One corner of a large plastic cover on an industrial robot needs a support that a screw from above can hold on to.

Positions are from the robot's centre line (radius), the middle plane of an arm (offset, to the left seen from outside) and the shoulder axis (height).
- The support is carried by an iron block with a vertical side face at offset 54. That face has M6 threads at radius 314, heights 164 and 202.
- The cover's top wall is 5 mm thick, with its underside at height 223. Its countersunk M4 × 10 screw sits at radius 330, offset 78.
- The cover weighs about 6 kg and has two more screws elsewhere. Assume this point may carry all of it.
- The space under the cover can't be reached once it is on.
- Indoors, 0 to 45 °C, dust and splashes.
- Number: 360 a year.

Nobody can hold a nut under the cover, so the support itself must have the thread. That settles the sheet: 4.76 mm of steel gives an M4 almost seven turns.

One bend is enough. The upright leg, 71 mm high, lies on the block with two clearance holes, one over the other, so it can't turn. The top leg reaches 40 mm out under the cover, which leaves 16 mm beyond the screw. A width of 40 mm takes in both screw positions, 16 mm apart along the radius.

Stress is no issue: 60 N at 19 mm from the upright leg on a 40 × 4.76 section gives 60 × 19 / 151 = 8 MPa.

The part is laser-cut, bent to a 5 mm inside radius, drilled and tapped, then zinc plated against damp.

The model, in FreeCAD:

```python
"""Cover bracket. A short angle on the block's side face.
x is the radius, y the offset, negative to the left, and z the height."""

import math

import FreeCAD as App
import Part
from FreeCAD import Vector

CLEAR = {4: 4.5, 5: 5.5, 6: 6.6, 8: 9, 10: 11, 12: 13.5}
COVER_TOP = 228
COVER_WALL = 5
SHEET_T = 4.76
SHEET_R = 5
RAIL_LOW = 152
ANGLE_SCREW = (330, -78)
ANGLE_SPAN, ANGLE_W = (305, 345), 40
LEG_SCREW_R, LEG_SCREWS = 314, (164, 202)  # one over the other, against the cover's overhang
BLOCK_W = 108


def bent_section(corner, first, second):
    """The section of one square bend: its outer corner and the two legs along -y and -z."""
    def at(across, down):
        return corner + Vector(0, -across, -down)

    bend = SHEET_R + SHEET_T
    outer_mid = bend - bend * math.sqrt(0.5)
    inner_mid = bend - SHEET_R * math.sqrt(0.5)
    edges = [
        Part.LineSegment(at(0, second), at(0, bend)),
        Part.Arc(at(0, bend), at(outer_mid, outer_mid), at(bend, 0)),
        Part.LineSegment(at(bend, 0), at(first, 0)),
        Part.LineSegment(at(first, 0), at(first, SHEET_T)),
        Part.LineSegment(at(first, SHEET_T), at(bend, SHEET_T)),
        Part.Arc(at(bend, SHEET_T), at(inner_mid, inner_mid), at(SHEET_T, bend)),
        Part.LineSegment(at(SHEET_T, bend), at(SHEET_T, second)),
        Part.LineSegment(at(SHEET_T, second), at(0, second)),
    ]
    return Part.Face(Part.Wire([e.toShape() for e in edges]))


top, leg = COVER_TOP - COVER_WALL, BLOCK_W / 2
section = bent_section(Vector(ANGLE_SPAN[0], -leg, top), ANGLE_W, top - RAIL_LOW)
angle = section.extrude(Vector(ANGLE_SPAN[1] - ANGLE_SPAN[0], 0, 0))
for z in LEG_SCREWS:
    angle = angle.cut(Part.makeCylinder(CLEAR[6] / 2, SHEET_T, Vector(LEG_SCREW_R, -leg, z), Vector(0, -1, 0)))
angle = angle.cut(Part.makeCylinder(4 / 2, SHEET_T, Vector(*ANGLE_SCREW, top), Vector(0, 0, -1)))

result = angle
Part.show(result)
```
